- Shuts the greased gear case in a gripper's palm and stops its drive nut at full opening.
- Datum: the gripper's axis; x is the way the fingers spread, and y is height above the tool face.
- Body below: a flat at y = 85 out to x = ±15, then shoulders that fall to y = 69 at x = ±38.5, with an 8 mm radius where they meet the flat. The case's mouth is a slot 14 mm wide, 22 mm round the nut, that runs down both shoulders and out through the body's sides, where the finger hubs stand in it.
- Four M3 threads in the flat, on 21 mm (along x) by 20 mm; button heads 5.7 mm across.
- Finger hubs of 9 mm radius turn at x = ±30.6, y = 66.
- Finger links sweep past 14.2 mm either side of the middle.
- A rubber pad, 14 mm along x by 26 mm, is glued on top. Work presses on it.
- The nut pushes up at y = 85 with up to 1,170 N.
- Hands touch it. 3,000 a year.

A flat lid would leave the case open down both shoulders, so the cover has to follow them. I mill it from 6061-T6 bar as one constant profile, 28 mm wide, which passes the links with 0.2 mm each side. Then it is drilled, tumbled so that a hand meets no raw edge, and hard anodised black.

The underside copies the body: a flat in the middle and two skirts on the slopes. They reach to x = ±29, over the finger hubs that stand in the case's mouth. There they end in an edge 2 mm high, which clears the finger hubs by 0.6 mm. That gap stays open across the mouth at both ends, so the case is covered there but not sealed.

The middle is 5 mm thick. The nut's push comes between the four screws and puts about 290 N on each.

The top stays flat to about x = ±13.6 before its corners round off at 6 mm. That gives room for the pad in the middle and two screw heads on each side of it, all on the flat.

The part in build123d (millimetres):

```python
"""Palm cover. Shuts the gear case from hub to hub of the knuckles, and stops the nut. It lies as the fingers do, with Y toward the work."""

from build123d import *

GRIPPER_D = 75
SLAB_W = 28
PALM_Z = 85
PALM_W = 30
PALM_T = 5
PALM_REACH = 29
PALM_LIP = 77.5
PALM_SCREWS = (21, 20)
KNUCKLE_AT = (30.6, 66)
CLEARANCE = {2: 2.2, 2.5: 2.7, 3: 3.4, 4: 4.5, 5: 5.5, 6: 6.6, 8: 9}
PALM_SPOTS = [(u * PALM_SCREWS[0] / 2, v * PALM_SCREWS[1] / 2) for u in (1, -1) for v in (1, -1)]
DOWN = (Align.CENTER, Align.CENTER, Align.MAX)


def drill(face, spots, d, depth):
    with Locations(face), Locations(*spots):
        Cylinder(d / 2, depth, align=DOWN, mode=Mode.SUBTRACT)


def gripper_outline():
    """The body seen along Z: shoulders that slope from the finger hubs up to the flat."""
    r, ear = GRIPPER_D / 2 + 1, KNUCKLE_AT[1] + 3
    with BuildSketch() as outline:
        Polygon((-r, 0), (r, 0), (r, ear), (PALM_W / 2, PALM_Z), (-PALM_W / 2, PALM_Z), (-r, ear), align=None)
        fillet(outline.vertices().filter_by(lambda v: v.Y > 1), 8)
    return outline.sketch


def palm_outline():
    body = gripper_outline()
    with BuildSketch() as outline:
        Polygon((0, KNUCKLE_AT[1]), (PALM_REACH, KNUCKLE_AT[1]), (PALM_REACH, PALM_LIP), (PALM_W / 2 + 1, PALM_Z + PALM_T), (0, PALM_Z + PALM_T), align=None)
        mirror(about=Plane.YZ)
        fillet(outline.vertices().group_by(Axis.Y)[-1], 6)
        add(body, mode=Mode.SUBTRACT)
    return outline.sketch


outline = palm_outline()
with BuildPart() as cover:
    extrude(outline, SLAB_W / 2, both=True)
    drill(Plane.XZ.offset(-PALM_Z), PALM_SPOTS, CLEARANCE[3], PALM_T)

result = cover.part
```
